Please design the turning ring of a worm slew drive: bearing race, gear and output flange in one. Heights are from the drive's mounting face.

The turntable bolts on at 130 with 36 M20 on a 675 circle, reaching 30 mm in. Balls of 32 mm run inside on a 635 circle at 65, up to 60 kN each at 45°; the fixed ring inside them is 632 across and ends at 90. The worm's axis passes 404 from the centre at 65. It has one start, 22 mm a turn, an 80 mm pitch diameter at its middle, and wraps about ten teeth; 104 turns make one of the ring. It is already in place when this ring comes down from above. Holding puts 434 kN on the mesh, up to 95 kN on one tooth.

A seal's lips run on a 725 diameter at 118 and 124. A strip seal's 3.6 mm foot sits in the bore at 94.5. A second strip seal, held in the fixed ring, runs on this ring's underside at 42. The gear room is 748 across, with its floor at 39. We build 500 a year and have no hobbing machine.

The tooth load and the balls both want hard surfaces on a tough body, so this is a rolled ring of 42CrMo4, turned, with track and teeth induction hardened and ground.

A lead of 22 mm is module 7, and 104 teeth give a pitch diameter of 728 and tips at 742. The flanks are planes slanted 4° and cut straight through over 43 mm of height. That lets the ring come down past the worm along the slant, and lets an ordinary mill cut the teeth. Each gap has a full round root, at about 710 diameter. Above the teeth the ring narrows to a 706 neck, so the cutter runs out clear of the seal collar.

About 21 mm of steel remains between tooth root and ball track. The M20 threads are 35 mm deep. The 725 collar has a tapered lead-in for the seal's lips. Two ports for grease nipples are sunk 15 mm into the output face, with drillings to the track. The ports stand on a 685 circle, so that their 5 mm passages run down 6.3 mm behind the track and 9.9 mm inside the tooth roots. On the bolts' 675 circle only 1.3 mm would remain behind the track, less than the hardened layer that these balls need, and the track could crack or break in there. The cross holes from the track reach 27 mm out from the 635 circle of the balls' centres, to meet the passages.

The part in FreeCAD (millimetres):

```python
"""Wheel ring."""

import FreeCAD as App
import Part
from FreeCAD import Vector
from math import asin, cos, hypot, pi, radians, sin, sqrt, tan

HEIGHT = 130
EDGE = 1  # chamfer of machined edges
MODULE, TEETH = 7, 104  # the lead angle is 5 degrees on the worm's pitch diameter of 80
WORM_Z = 65
FLANK = 20
TOOTH_THICK = 10.5  # on the pitch circle; the worm's thread takes the larger share of the pitch
TOOTH_SLANT = 4  # the thread's lead angle at its ends
LEAD, MESH_R = pi * MODULE, MODULE * TEETH / 2
WHEEL_BASE_R = MESH_R * sin(radians(FLANK))  # the circle that the planes of all flanks touch
WHEEL_TIP_R, WHEEL_FORM_R = MESH_R + MODULE, MESH_R - MODULE  # the flanks end in a full round root
RACE_R, RACE_Z = 317.5, 65
BALL_D = 32
ARCH_R = 0.52 * BALL_D
BALL_PLAY = 0.02  # at each contact; set by the balls' size grade
RING_GAP = 3
BOLTS, BOLT_D, BOLT_THREAD, BOLT_DRILLED, BOLT_SINK_D = 36, 20, 35, 42, 22
OUTPUT_CIRCLE_R = 337.5
INNER_TOP = 90
OUTPUT_IN_R, OUTPUT_OUT_R, OUTPUT_EDGE = 314, 362.5, 2
WHEEL_BORE_R = RACE_R + RING_GAP / 2
WHEEL_BOTTOM, TEETH_TOP, TOOTH_EDGE = 42, 85, 5
NECK_R, NECK_FILLET, COLLAR_Z = 353, 1.2, 115  # the teeth's cutter runs out in a neck under the seal collar
COLLAR_LEAD_IN, COLLAR_LEAD_LENGTH = 2, 5  # for the outer seal's lips
FACE_NIPPLE_ANGLES, FACE_WELL_D, FACE_WELL_DEPTH = (95, 275), 20, 15
FACE_NIPPLE_R = 342.5  # outside the bolt circle, to keep the passages clear of the track's hardened layer
CROSS_HOLE_D, CROSS_HOLE_DEPTH = 6, 27  # from the middle of the ball track
STRIP_GROOVE, STRIP_GROOVE_DEPTH, STRIP_GROOVE_CORNER = 3, 6, 0.6
UPPER_GROOVE_Z = 94.5
NIPPLE_D = 10
NIPPLE_PITCH = 1
NIPPLE_HEX = 3.5
NIPPLE_TAPPED = 7
NIPPLE_DRILLED = 10
NIPPLE_SPOT_D = 18
PASSAGE_D = 5
SCREWS = {6: (1, 10, 5, 6.6, 11), 10: (1.5, 16, 8, 11, 18), 12: (1.75, 18, 10, 13.5, 20), 16: (2, 24, 14, 17.5, 26),
          20: (2.5, 30, 17, 22, 33)}
POINT = 1 / tan(radians(118 / 2))  # length of a drill's point, by its radius
ORIGIN, AXIS = Vector(0, 0, 0), Vector(0, 0, 1)


def polar(r, angle, z=0):
    return Vector(r * cos(radians(angle)), r * sin(radians(angle)), z)


def outline(corners):
    """A closed face in the XZ plane through corners (u, v), or (u, v, radius) where one is rounded."""
    points = [Vector(c[0], 0, c[1]) for c in corners]
    edges, ends = [], []
    for i, corner in enumerate(corners):
        p = points[i]
        if len(corner) == 3:
            radius = corner[2]
            back = (points[i - 1] - p).normalize()
            ahead = (points[(i + 1) % len(points)] - p).normalize()
            half = back.getAngle(ahead) / 2
            start, end = p + back * (radius / tan(half)), p + ahead * (radius / tan(half))
            middle = p + (back + ahead).normalize() * (radius / sin(half) - radius)
            edges.append(Part.Arc(start, middle, end).toShape())
            ends.append((start, end))
        else:
            ends.append((p, p))
    for this, following in zip(ends, ends[1:] + ends[:1]):
        edges.append(Part.makeLine(this[1], following[0]))
    return Part.Face(Part.Wire(Part.sortEdges(edges)[0]))


def turned(face):
    """The solid that a face sweeps around the Z axis."""
    return face.revolve(ORIGIN, AXIS, 360)


def seal_groove(mouth, floor, z):
    low, high = z - STRIP_GROOVE / 2, z + STRIP_GROOVE / 2
    return outline([(mouth, low), (floor, low, STRIP_GROOVE_CORNER), (floor, high, STRIP_GROOVE_CORNER), (mouth, high)])


def tapped_hole(d, thread, drilled, sink=None):
    """A blind tapped hole from z = 0 down, with its countersink and the drill's point."""
    r, core, mouth = d / 2, round(d - SCREWS[d][0], 1) / 2, (sink or d + EDGE) / 2
    return turned(outline([(0, 0), (mouth, 0), (r, r - mouth), (r, -thread), (core, -thread), (core, -drilled),
                           (0, -drilled - core * POINT)]))


def recess(d, depth, lead_in):
    """A flat-bottomed bore from z = 0 down, chamfered at its mouth."""
    return turned(outline([(0, 0), (d / 2 + lead_in, 0), (d / 2, -lead_in), (d / 2, -depth), (0, -depth)]))


def grease_port(depth, passage=PASSAGE_D):
    """A nipple's spot face at z = 0, its thread, and the passage behind it."""
    r, core, spot, way = NIPPLE_D / 2, (NIPPLE_D - NIPPLE_PITCH) / 2, NIPPLE_SPOT_D / 2, passage / 2
    return turned(outline([(0, NIPPLE_HEX), (spot, NIPPLE_HEX), (spot, 0), (r, 0), (r, -NIPPLE_TAPPED), (core, -NIPPLE_TAPPED),
                           (core, -NIPPLE_DRILLED), (way, -NIPPLE_DRILLED - (core - way) * POINT), (way, -depth),
                           (0, -depth - way * POINT)]))


def raceway():
    """The section of the ball track: four arcs, each struck from beyond the ball's centre."""
    offset = (ARCH_R - BALL_D / 2 - BALL_PLAY) / sqrt(2)
    apex, touch = sqrt(ARCH_R**2 - offset**2) - offset, BALL_D / 2 + BALL_PLAY

    def point(r, angle):
        return Vector(RACE_R + r * cos(radians(angle)), 0, RACE_Z + r * sin(radians(angle)))

    arcs = [Part.Arc(point(apex, a), point(touch, a + 45), point(apex, a + 90)).toShape() for a in range(0, 360, 90)]
    return Part.Face(Part.Wire(arcs))


def flank_angle(r):
    """Between a flank of the wheel and the radius at r, in radians."""
    return asin(WHEEL_BASE_R / r)


def half_gap(r):
    """Half the angle between two flanks of the wheel at radius r, in radians."""
    return (LEAD - TOOTH_THICK) / (2 * MESH_R) + flank_angle(MESH_R) - flank_angle(r)


def gap_flank(r, way):
    """A point of a gap's flank, in the plane square to the teeth."""
    return Vector(r * cos(half_gap(r)), way * r * sin(half_gap(r)) * cos(radians(TOOTH_SLANT)), 0)


def tooth_gap():
    """One gap of the wheel, on +x, in the plane square to the teeth; it runs on past the tips."""
    left, right = ([gap_flank(r, way) for r in (WHEEL_TIP_R + EDGE, WHEEL_FORM_R)] for way in (1, -1))
    # The root's arc is tangent to both flanks, with its centre on the x axis
    flank, end = left[1] - left[0], left[1]
    centre = end.x + end.y * flank.y / flank.x
    root = Vector(centre - hypot(end.x - centre, end.y), 0, 0)
    return Part.Face(Part.Wire([Part.makeLine(left[0], left[1]), Part.Arc(left[1], root, right[1]).toShape(),
                                Part.makeLine(right[1], right[0]), Part.makeLine(right[0], left[0])]))


def facing_centre(r, angle, z):
    """A place on a bore, with z pointing to the slewing axis."""
    return App.Placement(polar(r, angle, z), App.Rotation(polar(1, angle + 90), Vector(0, 0, -1), polar(-1, angle), "ZXY"))


FACE_NIPPLES = [polar(FACE_NIPPLE_R, a, HEIGHT - FACE_WELL_DEPTH) for a in FACE_NIPPLE_ANGLES]
GAP_PLACE = App.Placement(Vector(0, 0, WORM_Z), App.Rotation(Vector(1, 0, 0), -TOOTH_SLANT))

step = INNER_TOP + EDGE
r = CROSS_HOLE_D / 2
cross_hole = turned(outline([(0, 0), (r, 0), (r, -CROSS_HOLE_DEPTH), (0, -CROSS_HOLE_DEPTH - r * POINT)]))

# Slanted teeth, cut straight through, so that the ring can be lowered into the worm
reach = WORM_Z - WHEEL_BOTTOM + 2 * EDGE
gap = tooth_gap().translated(Vector(0, 0, -reach)).extrude(Vector(0, 0, 2 * reach))
gap = gap.transformed(GAP_PLACE.toMatrix())

section = outline([(WHEEL_BORE_R + EDGE, WHEEL_BOTTOM), (WHEEL_TIP_R - TOOTH_EDGE, WHEEL_BOTTOM), (WHEEL_TIP_R, WHEEL_BOTTOM + TOOTH_EDGE),
                   (WHEEL_TIP_R, TEETH_TOP - TOOTH_EDGE), (WHEEL_TIP_R - TOOTH_EDGE, TEETH_TOP), (NECK_R, TEETH_TOP, NECK_FILLET),
                   (NECK_R, COLLAR_Z - 2 * (OUTPUT_OUT_R - NECK_R)), (OUTPUT_OUT_R, COLLAR_Z), (OUTPUT_OUT_R, HEIGHT - COLLAR_LEAD_LENGTH),
                   (OUTPUT_OUT_R - COLLAR_LEAD_IN, HEIGHT), (OUTPUT_IN_R + OUTPUT_EDGE, HEIGHT), (OUTPUT_IN_R, HEIGHT - OUTPUT_EDGE), (OUTPUT_IN_R, step),
                   (WHEEL_BORE_R, step - (WHEEL_BORE_R - OUTPUT_IN_R)), (WHEEL_BORE_R, WHEEL_BOTTOM + EDGE)])
section = section.cut(raceway())
section = section.cut(seal_groove(OUTPUT_IN_R, OUTPUT_IN_R + STRIP_GROOVE_DEPTH, UPPER_GROOVE_Z))
# The seam of the turned faces lies in a tooth gap, so that it splits no tooth
ring = turned(section.Faces[0]).rotated(ORIGIN, AXIS, 180 / TEETH)

bolt_hole = tapped_hole(BOLT_D, BOLT_THREAD, BOLT_DRILLED, BOLT_SINK_D).translated(Vector(OUTPUT_CIRCLE_R, 0, HEIGHT))
ring = ring.cut([bolt_hole.rotated(ORIGIN, AXIS, i * 360 / BOLTS) for i in range(BOLTS)])

# Sunk grease nipples; a cross hole leads from each passage into the raceway
well = recess(FACE_WELL_D, FACE_WELL_DEPTH, EDGE).translated(Vector(0, 0, FACE_WELL_DEPTH))
port = grease_port(HEIGHT - FACE_WELL_DEPTH - RACE_Z).fuse(well).removeSplitter()
for place in FACE_NIPPLES:
    ring = ring.cut(port.translated(place))
for a in FACE_NIPPLE_ANGLES:
    place = facing_centre(RACE_R, a, RACE_Z)
    ring = ring.cut(cross_hole.rotated(ORIGIN, AXIS, 45).transformed(place.toMatrix()))

ring = ring.cut([gap.rotated(ORIGIN, AXIS, (i + 0.5) * 360 / TEETH) for i in range(TEETH)])

result = ring
Part.show(result)
```
